Six of these carry a wooden toy truck, so the workshop needs 12,000 a year. Each runs on a fixed wooden journal 7.5 mm across and 16.3 mm long, between the body's flat side and an 11 mm head that keeps the wheel on. The axle is 21 mm above the floor. At the front a fender arches over the tyre at a 24 mm radius from the axle. The rim must not scrub on the body, even when the wheel tilts on its journal. Rooms go from dry to damp over the year, and there will be sand about. If a child leans on the truck, one wheel may carry 100 N.

The axle's height fixes the diameter at 42 mm. I turn the wheel from cherry, with the grain along the axis.

The bore is 8.3 mm, 0.8 mm over the journal, so swelling or a grain of sand doesn't stop it. That much play lets the wheel tilt, so a 12 mm boss stands 0.8 mm out from the back and does the rubbing. Tilted as far as the bore allows, the rim moves in by 0.8 / 15.8 × 15 = 0.76 mm, which just keeps it off the body.

The wheel is 15 mm wide. With the boss that makes 15.8 mm, which leaves 0.5 mm of end play.

Three shallow rings, 0.4 to 1 mm deep, decorate the face. The inner one starts 5.6 mm from the centre, just outside the centred head, so the head bears on a flat. The rim's edges are rounded to 1.5 mm.

The part in CadQuery (millimetres):

```python
"""Wheel."""

import cadquery as cq

INCH = 25.4
WHEEL_D, WHEEL_W, WHEEL_EDGE = 42, 15, 1.5
WHEEL_BORE = 8.3
BOSS_D, BOSS_H = 12, 0.8  # keeps the wheel's rim off the body
WHEEL_RINGS = [(15.5, INCH / 8, 0.7), (12, INCH / 8, 1), (7.5, 3 * INCH / 8, 0.4)]  # ring radius, cove diameter, depth

wheel = cq.Workplane("XY").circle(WHEEL_D / 2).extrude(WHEEL_W).edges("%CIRCLE").fillet(WHEEL_EDGE)
wheel = wheel.union(cq.Workplane("XY").circle(BOSS_D / 2).extrude(-BOSS_H))
for radius, cove, depth in WHEEL_RINGS:
    ring = (
        cq.Workplane("XZ")
        .moveTo(radius, WHEEL_W + cove / 2 - depth)
        .circle(cove / 2)
        .revolve(360, (0, 0, 0), (0, 1, 0))
    )
    wheel = wheel.cut(ring)
wheel = wheel.faces("<Z").workplane().hole(WHEEL_BORE)

result = wheel
```
